The upper end of a robot's lower arm has a round pocket full of screw heads and a grease plug. Give it a cover that keeps dirt out, looks tidy and comes off for greasing.

Origin: pocket's centre, on the arm's outer face; +v points up the arm.
- Pocket: Ø144
- Fixing points: two Ø12 spacer sleeves over M6 threads at (0, 28) and (0, −28). Their ends stand 1 mm proud of the face.
- Flat face around the pocket: out to radius 86 above the centre; below, it runs on down the arm.

No load but a hand leaning on it. Indoors, dust and splashes. 1,000 a year.

A flat blank is enough: laser-cut from 3 mm DC01 and powder painted. There is nothing to bend.

The upper edge is an arc of radius 80. It overlaps the pocket by 8 mm and stays 6 mm inside the end of the flat face, so no edge hangs over the rounding. Below, where the arm's face continues, the outline runs out to two corners of radius 10 and a straight edge 80 mm under the centre, so that it overlaps the pocket by 8 mm there too. There are no sharp corners to catch a sleeve or chip the paint.

Two Ø6.6 holes meet the sleeves. The plate then floats 1 mm off the arm and paint does not rub on paint. Removing two screws uncovers the grease plug.

Left open, that millimetre would stop chips but let dust and splashes into the pocket. A ring of soft closed-cell neoprene foam, 6 mm wide and 2 mm thick, therefore goes on the back all round the edge, where the screws press it to about 1 mm. It is cut in one piece from self-adhesive sheet, since a straight strip would buckle round the corners, and is stuck on after painting. The overlap of 8 mm seats it with 2 mm to spare. A lower edge at 74 mm would overlap by only 2 mm, and leave 4 mm of the foam's width over the pocket. A hand on the plate's edge squeezes the foam flatter, and the casting bears the load through it.

The model, in build123d:

```python
"""Elbow plate. z = 0 is its back, which lies on the sleeves' ends, 1 mm off the arm's face; +Z points away from the arm.
The foam ring on its back, 6 wide along the edge, is not drawn."""

import math
from functools import cache
from typing import NamedTuple
from build123d import *

PITCH = {3: 0.5, 4: 0.7, 5: 0.8, 6: 1, 8: 1.25, 10: 1.5, 12: 1.75, 16: 2, 20: 2.5}
CLEARANCE = {3: 3.4, 4: 4.5, 5: 5.5, 6: 6.6, 8: 9, 10: 11, 12: 13.5, 16: 17.5, 20: 22}
HEAD = {3: 5.5, 4: 7, 5: 8.5, 6: 10, 8: 13, 10: 16, 12: 18, 16: 24, 20: 30}  # ISO 4762


def top(z, x=0, y=0):
    return Plane((x, y, z), (1, 0, 0), (0, 0, 1))


def polar(r, angle):
    return r * math.cos(math.radians(angle)), r * math.sin(math.radians(angle))


def circle_of(count, r, start=None):
    """Evenly spaced points; without a start they straddle the X axis."""
    return [polar(r, (180 / count if start is None else start) + k * 360 / count) for k in range(count)]


def corners(u, v):
    return [(u, v), (-u, v), (-u, -v), (u, -v)]


def path(points):
    """Lines and arcs through corners (u, v), or (u, v, radius) where one is rounded."""
    spots, edges = [Vector(p[0], p[1]) for p in points], []
    last = spots[0]
    for before, corner, after, p in zip(spots, spots[1:], spots[2:], points[1:]):
        way_in, way_out = (corner - before).normalized(), (after - corner).normalized()
        cut_back = p[2] * math.tan(math.radians(way_in.get_angle(way_out)) / 2) if len(p) > 2 else 0
        edges.append(Edge.make_line(last, corner - way_in * cut_back))
        last = corner + way_out * cut_back
        if cut_back:
            edges.append(Edge.make_tangent_arc(corner - way_in * cut_back, way_in, last))
    return edges + [Edge.make_line(last, spots[-1])]


def outline(points, plane=Plane.XY):
    """The face inside a closed path; its first corner is sharp."""
    return plane * Face(Wire(path([*points, points[0]])))


def belt(circles, plane=Plane.XY):
    """The face inside a belt laid anticlockwise round circles (u, v, r); a negative radius is a hollow."""
    spans = []
    for (u0, v0, r0), (u1, v1, r1) in zip(circles, circles[1:] + circles[:1]):
        out = Vector(*polar(1, math.degrees(math.atan2(v1 - v0, u1 - u0) - math.acos((r0 - r1) / math.hypot(u1 - u0, v1 - v0)))))
        spans.append((Vector(u0, v0) + out * r0, Vector(u1, v1) + out * r1))
    edges = []
    for (a, b), (c, _) in zip(spans, spans[1:] + spans[:1]):
        edges += [Edge.make_line(a, b), Edge.make_tangent_arc(b, (b - a).normalized(), c)]
    return plane * Face(Wire(edges))


def box_outline(u0, u1, v0, v1, r, plane=Plane.XY):
    return belt([(u1 - r, v1 - r, r), (u0 + r, v1 - r, r), (u0 + r, v0 + r, r), (u1 - r, v0 + r, r)], plane)


def turn(points, plane=Plane.XY, mode=Mode.ADD):
    """Revolves an (r, z) section about the plane's normal."""
    revolve(plane * outline(points, Plane.XZ), Axis(plane.origin, plane.z_dir), mode=mode)


@cache
def revolved(points, plane=Plane.XY):
    with BuildPart() as body:
        turn(points, plane)
    return body.part


class Holes(NamedTuple):
    """Drilled, tapped or reamed holes. head: a counterbore's diameter and depth; screw: the size that passes or screws in; point: the drill's, where it counts."""
    name: str
    plane: Plane
    points: list
    d: float
    depth: float
    kind: str = "drill"
    through: bool = True
    head: tuple = (0, 0)
    pitch: float = 0
    screw: int = 0
    point: float = 0

    @property
    def drilled(self):
        """Diameter and full depth of the drilled hole."""
        below = 0 if self.through else 2 * self.pitch if self.kind == "tap" else 0.6 * (self.kind == "ream")
        return {"drill": self.d, "tap": round(self.d - self.pitch + 0.01, 1), "ream": round(self.d - 0.2, 1)}[self.kind], self.depth + below

    def cut(self):
        sizes = sorted({(self.d, self.depth), self.head, self.drilled if not self.through else (0, 0)} - {(0, 0)})
        line = [(0, -sizes[0][1] - self.point * sizes[0][0])]
        for (d, depth), (_, next_depth) in zip(sizes, [*sizes[1:], (0, 0)]):
            line += [(d / 2, -depth), (d / 2, -next_depth)]
        with Locations(self.plane), Locations(*self.points):
            add(revolved((*line, (0, 0))), mode=Mode.SUBTRACT)


def clear(name, plane, points, screw, depth, sunk=0):
    return Holes(name, plane, points, CLEARANCE[screw], depth, head=(HEAD[screw] + 1, sunk) if sunk else (0, 0), screw=screw)


def tapped(name, plane, points, screw, depth, through=False, pitch=0):
    return Holes(name, plane, points, screw, depth, "tap", through, pitch=pitch or PITCH[screw], screw=screw)


def machine(features):
    for feature in features:
        feature.cut()


USER_THREAD = 20
SOCKET_PITCH = 1.5
EARTH_SCREW = 6
BOX_HALF = 115
PANEL_SCREWS = [(u, v) for u in (-103, 103) for v in (-88, 0, 88)]
BOSS_R = 58
TAB_X = (-113, 97)
GLAND_SCREWS = [polar(51.5, a) for a in (60, 120, 240, 300)]
CLAMP_X = -12
CLAMP_Z = (232, 680)
STRAP_SCREW_X = 63
CLAMP_SCREWS = [(CLAMP_X + side * STRAP_SCREW_X, z) for z in CLAMP_Z for side in (-1, 1)]
LOW_PLATE_SCREWS, TOP_PLATE_SCREWS = circle_of(3, 68, -90), [(0, 28), (0, -28)]
PALE_THICKNESS = 3
GUARD_POSTS = [(59, 54), (47, 108), (-87, 68)]
GUARD_THICKNESS = 3
CONDUIT_D = 44
CONDUIT_PITCH = 47
LINER_PEG = (8, 2)
STRAP_THICKNESS = 2
STRAP_END = 72
BRACKET_THICKNESS = 6
RAIL_THICKNESS = 3
TRAY_SCREW_Y = -212
TRAY_EDGE_Y = -182
TRAY_CLAMP = (-10, -254)
OUTLET_COVER_SCREWS = [(0, 24), (0, -24)]
AIR_HOLE = 12.4
PANEL_THICKNESS, PANEL_SIZE = 4, (2 * BOX_HALF - 4, 200)
SIGNAL_INLET, SIGNAL_THREAD = (-11, 30), 25  # the encoders' round socket
AIR_PORTS = [(76 - 26 * k, 68) for k in range(5)]
USER_INLET = (-62, 68)
GLAND_THICKNESS = 3
CONDUIT_HOLES = [(-CONDUIT_PITCH / 2, 0), (CONDUIT_PITCH / 2, 0)]
PANEL_EARTH = (40, -8)
BOARD_AT = (-59, 26)
BOARD_SCREWS = corners(26, 26)
BATTERY_AT, BATTERY_SCREWS = (-56, -48), [(-28, 0), (28, 0)]


class Housing(NamedTuple):
    """A heavy-duty connector of the B series, at its place on the panel. span: between its fixing screws; cable: the diameter that it grips."""
    name: str
    size: str
    at: tuple
    span: float
    cable: float
    modules: str
    grams: tuple  # socket, plug

    @property
    def window(self):
        return self.span - 22, 35

    @property
    def socket_holes(self):
        return [clear("socket screws", top(SOCKET_FLANGE), corners(self.span / 2, 16), 4, SOCKET_FLANGE), tapped("hood threads", top(SOCKET_HEIGHT), self.hood_holes.points, 4, 12)]

    @property
    def hood_holes(self):
        return clear("locking screws", top(HOOD_HEIGHT), [(side * (self.span / 2 - 12), 0) for side in (-1, 1)], 4, HOOD_HEIGHT - SOCKET_HEIGHT)


SOCKET_FLANGE = 4.5
SOCKET_HEIGHT = 24
HOOD_HEIGHT = 66
MAIN_HOUSING = Housing("Main", "24B", (34, -44), 130, 30, "6 module places: 3 of 1 pole 120 A, 3 of 2 poles 70 A", (380, 560))
WRIST_HOUSING = Housing("Wrist", "10B", (53, 28), 83, 18, "3 module places, each of 3 poles 40 A and 4 poles 10 A", (210, 300))
HOUSINGS = (MAIN_HOUSING, WRIST_HOUSING)


def around(centres, points):
    return [(x + u, y + v) for x, y in centres for u, v in points]


class Sheet(NamedTuple):
    """A flat piece: its outline, thickness, holes from its top face, and windows."""
    outline: Face
    thickness: float
    holes: list
    windows: list = ()


def peg_holes(plane, points, thickness):
    return Holes("liner's peg hole", plane, points, LINER_PEG[0] + 0.5, thickness)


def through(name, points, screw, thickness, tap=False, pitch=0):
    return tapped(name, top(thickness), points, screw, thickness, True, pitch) if tap else clear(name, top(thickness), points, screw, thickness)


TRAY_CLAMP_SCREWS = [(TRAY_CLAMP[0], TRAY_CLAMP[1] + side * STRAP_SCREW_X) for side in (-1, 1)]
SHEETS = {
    "shoulder plate": Sheet(belt([(0, 0, 137), (62, 178, 12), (-96, 178, 12)]), PALE_THICKNESS,
                            [through("plate screws", LOW_PLATE_SCREWS, 6, PALE_THICKNESS), through("post screws", GUARD_POSTS, 6, PALE_THICKNESS)]),
    "elbow plate": Sheet(belt([(0, 0, 80), (-62, -70, 10), (54, -70, 10)]), PALE_THICKNESS, [through("plate screws", TOP_PLATE_SCREWS, 6, PALE_THICKNESS)]),  # overlaps the pocket by 8 or more, to seat the foam
    "conduit guard": Sheet(belt([(-108, 78, 14), (-22, 72, 85), (50, 32, 30), (42, 108, 25), (-6, 98, -16)]), GUARD_THICKNESS, [through("post screws", GUARD_POSTS, 6, GUARD_THICKNESS)]),
    "conduit rail": Sheet(box_outline(CLAMP_X - STRAP_END, CLAMP_X + STRAP_END, CLAMP_Z[0] - 30, CLAMP_Z[1] + 32, 8), RAIL_THICKNESS,
                          [through("clamp screws", CLAMP_SCREWS, 6, RAIL_THICKNESS), peg_holes(top(RAIL_THICKNESS), [(CLAMP_X, z) for z in CLAMP_Z], RAIL_THICKNESS)]),
    "conduit tray": Sheet(outline([(0, TRAY_EDGE_Y), (TAB_X[0] - 16, TRAY_EDGE_Y, 6), (TAB_X[0] - 16, -238, 12), (TRAY_CLAMP[0] - 46, -252, 20), (TRAY_CLAMP[0] - 27, TRAY_CLAMP_SCREWS[0][1] - 11, 12),
                                   (TRAY_CLAMP[0] + 27, TRAY_CLAMP_SCREWS[0][1] - 11, 12), (TRAY_CLAMP[0] + 46, -252, 20), (TAB_X[1] + 16, -238, 12), (TAB_X[1] + 16, TRAY_EDGE_Y, 6)]), BRACKET_THICKNESS,
                          [through("tab screws", [(x, TRAY_SCREW_Y) for x in TAB_X], 6, BRACKET_THICKNESS), through("clamp threads", TRAY_CLAMP_SCREWS, 6, BRACKET_THICKNESS, True),
                           peg_holes(top(BRACKET_THICKNESS), [TRAY_CLAMP], BRACKET_THICKNESS)]),
    "gland plate": Sheet(belt([(u, v, 6.5) for u, v in GLAND_SCREWS[:2]] + [(-CONDUIT_PITCH / 2, 0, BOSS_R - CONDUIT_PITCH / 2 - 1)]
                              + [(u, v, 6.5) for u, v in GLAND_SCREWS[2:]] + [(CONDUIT_PITCH / 2, 0, BOSS_R - CONDUIT_PITCH / 2 - 1)]), GLAND_THICKNESS,
                         [through("gland screws", GLAND_SCREWS, 5, GLAND_THICKNESS)], [belt([(u, v, CONDUIT_D / 2 + 2) for u, v in CONDUIT_HOLES])]),
    "outlet cover": Sheet(box_outline(-22, 22, -34, 34, 4), STRAP_THICKNESS, [through("cover screws", OUTLET_COVER_SCREWS, 5, STRAP_THICKNESS)]),
    "connector panel": Sheet(box_outline(-PANEL_SIZE[0] / 2, PANEL_SIZE[0] / 2, -PANEL_SIZE[1] / 2, PANEL_SIZE[1] / 2, 6), PANEL_THICKNESS,
                             [through("panel screws", PANEL_SCREWS, 6, PANEL_THICKNESS), through("socket threads", [p for h in HOUSINGS for p in around([h.at], h.socket_holes[0].points)], 4, PANEL_THICKNESS, True),
                              Holes("air ports", top(PANEL_THICKNESS), AIR_PORTS, AIR_HOLE, PANEL_THICKNESS), through("battery threads", around([BATTERY_AT], BATTERY_SCREWS), 4, PANEL_THICKNESS, True),
                              Holes("standoff holes", top(PANEL_THICKNESS), around([BOARD_AT], BOARD_SCREWS), 4.2, PANEL_THICKNESS),
                              Holes("earth stud's hole", top(PANEL_THICKNESS), [PANEL_EARTH], EARTH_SCREW, PANEL_THICKNESS),
                              through("user socket's thread", [USER_INLET], USER_THREAD, PANEL_THICKNESS, True, SOCKET_PITCH),
                              through("signal socket's thread", [SIGNAL_INLET], SIGNAL_THREAD, PANEL_THICKNESS, True, SOCKET_PITCH)],
                             [box_outline(u - wide / 2, u + wide / 2, v - high / 2, v + high / 2, 3) for (u, v), (wide, high) in ((h.at, h.window) for h in HOUSINGS)]),
}
sheet = SHEETS["elbow plate"]

with BuildPart() as piece:
    extrude(sheet.outline, sheet.thickness, (0, 0, 1))
    for window in sheet.windows:
        extrude(window, sheet.thickness, (0, 0, 1), mode=Mode.SUBTRACT)
    machine(sheet.holes)

result = piece.part
```
